A robot's base has a light at each end of each side, wrapping round the corner. This part is the window for the right-hand one, seen from the front; it fits both ends of the robot.

What it must do:
- Spread the light of a flat, flexible LED strip, 12 mm high, stuck to its back, so that no single LEDs show.
- Fill an opening from 80 to 198 mm right of the centreline and 146 to 166 mm above the floor. The inner end slopes 16 mm outward toward the top; the outer lower corner has a 10 mm radius. The opening has about 0.7 mm of clearance beyond these lines at its front and narrows rearward by 0.6 degrees.
- Lie flush with the 3 mm wall, whose front is 245 mm from the robot's middle and whose corner radius is 75 mm. The wall's sides are 210 mm from the centreline at the robot's middle and lean inward by 0.6 degrees toward each end.
- Go in from behind and resist being pushed out or in by a knock from a shoe.

Needed: 8,000 a year.

Shoes and suitcases reach this window, so I choose polycarbonate, in an opal grade that scatters the LEDs' light. The shape curves round a corner and is needed 8,000 times a year, which points to injection moulding.

The lens is a plug with a flange. The plug fills the wall's thickness and ends flush outside. The flange behind it is 1.2 mm thick and reaches at least 1 mm past the opening all round; it stops the lens from coming out forwards and gives the glue a land. Together they put 4.2 mm of opal material before the strip.

The plug's edges taper by 0.6 degrees toward the front, so the lens enters from behind without jamming and leaves its mould in the same direction. The back follows the wall's curve at an even depth, so a flexible strip lies flat on it.

CAD program (CadQuery, mm):

```python
"""Right lens."""

import math
import cadquery as cq

WIDTH, LENGTH, CORNER = 420, 490, 75
SKIN = 3
LONG_DRAFT = 0.6
LEAN = math.tan(math.radians(LONG_DRAFT))
END, SIDE = LENGTH / 2, WIDTH / 2
LIGHT_X, LIGHT_Z, LIGHT_TIP, LIGHT_HEEL, LIGHT_END = (80, 198), (146, 166), 16, 10, 199


def outline(corners):
    """A polygon; a third number rounds that corner."""
    points = [c[:2] for c in corners]
    sketch = cq.Sketch().polygon(points + points[:1])
    for corner in corners:
        if len(corner) > 2 and corner[2]:
            nearest = cq.NearestToPointSelector((*corner[:2], 0))
            sketch = sketch.vertices(nearest).fillet(corner[2]).reset()
    return sketch


def symmetric(half):
    return half + [(-c[0], *c[1:]) for c in reversed(half)]


def plan(inset, lean=0):
    """The robot's outline from above; the base's sides lean toward both ends as draft for its skirts."""
    x, y, r = SIDE - inset, END - inset, CORNER - inset
    return symmetric([(x - lean * y, -y, r), *([(x, 0)] if lean else []), (x - lean * y, y, r)])


def band(outer, inner, z, lean=0):
    """The wall between two insets of the outline."""
    base = cq.Workplane("XY", origin=(0, 0, z[0]))
    body = base.placeSketch(outline(plan(outer, lean))).extrude(z[1] - z[0])
    core = base.placeSketch(outline(plan(inner, lean))).extrude(z[1] - z[0], combine=False)
    return body.cut(core)


def light_window(s, grow):
    """A light's outline from the front; s gives the side."""
    (x0, x1), (z0, z1) = LIGHT_X, LIGHT_Z
    return [
        (s * (x0 - 2 * grow), z0 - grow, 2),
        (s * (x1 + grow), z0 - grow, LIGHT_HEEL + grow),
        (s * (x1 + grow), z1 + grow, 2),
        (s * (x0 + LIGHT_TIP - grow / 2), z1 + grow, 6),
    ]


def light_layer(s, outer, inner, grow, draft=0):
    """The part of the base's wall between two insets that lies behind a light."""
    window = (
        cq.Workplane("XZ", origin=(0, -LIGHT_END, 0))
        .placeSketch(outline(light_window(s, grow)))
        .extrude(END + 1 - LIGHT_END, taper=draft)
    )
    return band(outer, inner, (LIGHT_Z[0] - 10, LIGHT_Z[1] + 10), LEAN).intersect(window)


s = 1

glass = light_layer(s, SKIN, SKIN + 1.2, 1.8)  # flange
glass = glass.union(light_layer(s, 0, SKIN + 0.6, 0.1, LONG_DRAFT))

result = glass
```
